To stop a tall, light cabinet tipping forward, two of these tie its top to the wall. That is 40,000 a year. Each hangs on an M4 screw under the cabinet's top, 10 mm in front of the rear edge and 22 mm below the top surface. The wall may be anything from 0 to 35 mm behind the cabinet, depending on the skirting.

The buyer drives a 5 mm wall screw just above the top, where a screwdriver can reach, and won't drill it exactly; the cabinet also moves up and down when it is levelled. Each fixing must hold 100 N. Until it is needed it has to stow flat behind the cabinet, in a recess 23 mm deep, still on its screw. No tools are available for shaping it. The air is ordinary room air.

The gap to the wall varies, so the buyer sets the shape: a flat strip swings out on its screw and is bent up by hand where it meets the wall. Soft DC01, 16 x 0.8 mm, bends with about 10 N on a 50 mm lever. It is blanked, tumbled to take off the sharp edges, and zinc plated.

The strip is 100 mm long, with a 4.5 mm hole for the M4 screw near one end. A slot 30 mm long and 5.5 mm wide is centred 70 mm from that hole. With the wall 35 mm back, 45 mm of strip lies flat and the slot still reaches 18 mm above the cabinet's top. Its length absorbs levelling and poor drilling.

Beside the slot 8.4 mm² of steel remains, so 100 N is only 12 MPa. The weakness is the bend, which straightens before the strap is taut and lets the cabinet lean a little. Corners are rounded to 6 mm for the hand.

The model, in FreeCAD:

```python
"""Wall strap. The origin is the hole on which it swings."""

import FreeCAD as App
import Part
from FreeCAD import Vector

THICK = 0.8
M4_CLEAR = 4.5
CLEAR = 5.5
STRAP_L, STRAP_W, STRAP_R, STRAP_SLOT, STRAP_SLOT_Y = 100, 16, 6, 30, 70

strap = Part.makeBox(STRAP_W, STRAP_L, THICK, Vector(-STRAP_W / 2, -STRAP_W / 2, 0))
corners = [e for e in strap.Edges if abs(e.tangentAt(e.FirstParameter).z) > 0.9]
strap = strap.makeFillet(STRAP_R, corners)

hole = Part.makeCylinder(M4_CLEAR / 2, THICK)

# takes up the levelling and the drilling of the wall
r = CLEAR / 2
y0 = STRAP_SLOT_Y - STRAP_SLOT / 2
y1 = STRAP_SLOT_Y + STRAP_SLOT / 2
outline = [
    Part.LineSegment(Vector(r, y0 + r, 0), Vector(r, y1 - r, 0)),
    Part.Arc(Vector(r, y1 - r, 0), Vector(0, y1, 0), Vector(-r, y1 - r, 0)),
    Part.LineSegment(Vector(-r, y1 - r, 0), Vector(-r, y0 + r, 0)),
    Part.Arc(Vector(-r, y0 + r, 0), Vector(0, y0, 0), Vector(r, y0 + r, 0)),
]
slot = Part.Face(Part.Wire([g.toShape() for g in outline])).extrude(Vector(0, 0, THICK))

result = strap.cut(hole).cut(slot)
Part.show(result)
```
